Two parallel aluminium beams of a carton gripper end side by side, and this piece closes their ends and ties them together. Each beam is 40 wide and 80 mm high, with slots for M8 nuts along the underside; their centres are 370 mm apart. Take the beam ends as datum. Guide rails under the beams begin 77 mm in. Midway between the beams a moving bracket, 64 mm wide, stands up through the level of their underside and ends 28 mm below their top. Its outermost position is 46 mm in, and from there it moves inward. An air valve of 0.3 kg, with a 35 × 67 mm foot and two M4 screws 22 mm apart, 13 mm off the foot's middle toward the beam ends, needs a seat on top. The gripper is swung about all day. 100 a year are needed.

A U of bent sheet does all three jobs: it closes the ends, ties the beams and gives the valve a shelf. I use 3.04 mm mild steel, laser cut and bent twice, 416 mm wide, so that it just covers both beams. It fits round their 80 mm height and stands 4 mm off their ends, so saw tolerances don't matter.

The lower leg is screwed to each beam's slot with two M8 screws, 20 and 60 mm from the end. Two screws in line keep each beam from skewing. The leg ends 76 mm in, just short of the rails. The upper leg reaches 58 mm in. It has two 4.5 mm holes for the valve, whose foot overhangs the leg's edge by 2.5 mm.

A notch, 76 mm wide and 40 deep with rounded corners, opens the lower leg for the moving bracket. It leaves 6 mm on each side and 10 mm beyond the bracket's outermost position. Cut edges are brushed before powder coating.

CAD program (CadQuery, mm):

```python
"""Rear cover. x = 0 lies midway along the beams, whose ends are here at x = -315; z = 0 is their top."""

import cadquery as cq

CLEAR = {3: 3.4, 4: 4.5, 5: 5.5, 6: 6.6, 8: 9, 10: 11, 12: 13.5, 16: 17.5}
BRUSH_BREAK = 0.25
SHEET = 3.04
SHEET_BEND = 3.2


def grid(xs, ys):
    return [(x, y) for x in xs for y in ys]


def pair(apart, middle=0):
    return middle - apart / 2, middle + apart / 2


BEAM_HEIGHT = 80
BEAMS = pair(370)
COVER_X, COVER_WIDTH, COVER_TOP_LEG, COVER_UNDER_LEG = 319, 416, 62, 80
COVER_SCREWS = grid((-295, -255), BEAMS)
VALVE_AT = (-298, 0)  # only places the two holes; the valve's middle lies at x = -272
VALVE_SCREWS = [(13, -11), (13, 11)]

TOP_END = COVER_TOP_LEG - COVER_X
UNDER_END = COVER_UNDER_LEG - COVER_X
BEND_X = SHEET_BEND - COVER_X  # middle of both bends

edge = BRUSH_BREAK

# bent sheet, with its cut edges broken
cover = (
    cq.Workplane("XZ", origin=(0, COVER_WIDTH / 2, 0))
    # inner face
    .moveTo(UNDER_END - edge, -BEAM_HEIGHT)
    .lineTo(BEND_X, -BEAM_HEIGHT)
    .tangentArcPoint((-COVER_X, -BEAM_HEIGHT + SHEET_BEND), relative=False)
    .lineTo(-COVER_X, -SHEET_BEND)
    .tangentArcPoint((BEND_X, 0), relative=False)
    .lineTo(TOP_END - edge, 0)
    # end of the top leg
    .lineTo(TOP_END, edge)
    .lineTo(TOP_END, SHEET - edge)
    .lineTo(TOP_END - edge, SHEET)
    # outer face
    .lineTo(BEND_X, SHEET)
    .tangentArcPoint((-COVER_X - SHEET, -SHEET_BEND), relative=False)
    .lineTo(-COVER_X - SHEET, -BEAM_HEIGHT + SHEET_BEND)
    .tangentArcPoint((BEND_X, -BEAM_HEIGHT - SHEET), relative=False)
    .lineTo(UNDER_END - edge, -BEAM_HEIGHT - SHEET)
    # end of the under leg
    .lineTo(UNDER_END, -BEAM_HEIGHT - SHEET + edge)
    .lineTo(UNDER_END, -BEAM_HEIGHT - edge)
    .close()
    .extrude(COVER_WIDTH)
    .faces("|Y")
    .edges()
    .chamfer(edge)
)

cover_holes = (
    cq.Workplane("XY", origin=(0, 0, -BEAM_HEIGHT))
    .pushPoints(COVER_SCREWS)
    .circle(CLEAR[8] / 2)
    .extrude(-SHEET)
)
valve_holes = (
    cq.Workplane("XY", origin=(*VALVE_AT, 0))
    .pushPoints(VALVE_SCREWS)
    .circle(CLEAR[4] / 2)
    .extrude(SHEET)
)

# way for the moving bracket
bracket_way = (
    cq.Workplane("XY", origin=(UNDER_END, 0, -BEAM_HEIGHT - 5))
    .rect(80, 76)
    .extrude(6)
    .edges("|Z")
    .fillet(6)
)

result = cover.cut(cover_holes).cut(valve_holes).cut(bracket_way)
```
